The forearm of a welding robot swings on this shaft, which is fast in the forearm's aluminium housing and runs in the two ears of the lower arm. From the joint's middle, the housing's bored tongue reaches 32 mm to each side. A loose ring 7 mm wide follows on each side, then a tapered roller bearing of 25 mm bore and 15 mm width; end caps leave room out to 57 mm. The drive rod puts up to 8 kN on each bearing. The shaft has to go in from one side, with the housing already standing between the ears, and must never creep in the housing. 400 a year.

Since the shaft enters endwise through the finished joint, its thickest part must be the middle. I make that 27.04 mm over 64 mm of length, for a 27 mm bore: the shaft goes in chilled, the housing's tongue warmed, and then grips by 0.04 mm, with no key or screw to work loose. Dry ice alone is not enough: it cools the shaft by 100 K and shrinks it by 27 × 0.000011 × 100 = 0.03 mm. Warming the tongue from 20 to 80 °C opens the bore by 27 × 0.0000215 × 60 = 0.035 mm, and the two together leave 0.025 mm of play to slide it home. Both ends are 25.02 mm, a light press for the bearings, and the leading one passes the housing's bore freely. The overall length of 108 mm ends level with the bearings' outer faces and clears the caps. Each bearing's centre lies 14.5 mm outside the housing, so the bending stress is 8,000 × 14.5 / (π × 25³ / 32) = 76 MPa, an easy load for C45. The shaft is turned, and its three seats are ground between centres so that they run true to each other.

The model, in CadQuery:

```python
"""Elbow shaft."""

import cadquery as cq

GRIP = 0.02
LEAD_IN = 0.5                       # chamfer at bores and shaft ends

ELBOW_BEARING = (25, 47, 15)
TONGUE_X = 32
SPACER_L = 7
SHAFT_L = 2 * (TONGUE_X + SPACER_L + ELBOW_BEARING[2])
SHAFT_D = ELBOW_BEARING[0] + GRIP
TONGUE_BORE, TONGUE_GRIP = 27, 0.04              # the shaft is shrunk into the housing

tongue_seat = (
    cq.Workplane("XY")
    .cylinder(2 * TONGUE_X, (TONGUE_BORE + TONGUE_GRIP) / 2)
    .faces("|Z")
    .edges()
    .chamfer(LEAD_IN)
)

shaft = (
    cq.Workplane("XY")
    .cylinder(SHAFT_L, SHAFT_D / 2)
    .faces("|Z")
    .edges()
    .chamfer(LEAD_IN)
    .union(tongue_seat)
)

result = shaft
```
